A pawl turns a steel ratchet wheel 18 degrees at a time, up to 135 times a minute, and the wheel must stop where the pawl leaves it; this part rubs on the wheel's flat back to brake it with about 2 N m. The back runs 41.5 mm in front of a 20 mm thick iron wall, and the rounded bottoms of its tooth gaps lie at radius 74.4 mm. In the wall, 64 mm from the wheel's axis, is a 10 mm hole. A coil spring round that hole, 16 mm outside and 12 mm inside, stands on the wall and pushes with 125 N when it is 21.5 mm long. A pawl arm's hub, 48 mm across, swings about the same axis between wall and wheel. The space is closed and must stay dry. Annual quantity: 40.

With brass on dry steel at a friction of about 0.3, the brake gives 125 N x 0.064 m x 0.3 = 2.4 N m. Brass wears before the ratchet does and turns quickly from rod, so the shoe is one turned piece without a lining.

The head is 22 mm across and 20 mm long. That fills the room between the spring at its 21.5 mm and the wheel. Its flat face overlaps the tooth gaps by only 0.1 mm, so the pressure is about 0.4 N/mm². The head stays 29 mm clear of the arm's hub.

A 9.9 mm stem runs through the spring and the whole thickness of the wall, ending 2 mm beyond it. It takes the sideways drag and keeps the spring central. As the head wears, the stem follows through the hole. The spring loses about 12 N for each millimetre, so the braking fades slowly.

The part in OpenSCAD (millimetres):

```openscad
// Drag shoe.

$fn = 96;

COLUMN_WALL = 20;
DRAG_SHOE = [22, 20];
DRAG_SPRING = [21.5, 32];

start = -DRAG_SPRING[0] - COLUMN_WALL - 2;
stem_d = 9.9;
edge = 0.5;

// A turned body: the stem from start up to z = 0, then the head, with chamfers of edge.
// z = 0 lies 21.5 in front of the wall, and z points to the wheel.
rotate_extrude()
    polygon([
        [0, start],
        [stem_d / 2 - edge, start],
        [stem_d / 2, start + edge],
        [stem_d / 2, 0],
        [DRAG_SHOE[0] / 2 - edge, 0],
        [DRAG_SHOE[0] / 2, edge],
        [DRAG_SHOE[0] / 2, DRAG_SHOE[1] - edge],
        [DRAG_SHOE[0] / 2 - edge, DRAG_SHOE[1]],
        [0, DRAG_SHOE[1]]
    ]);
```
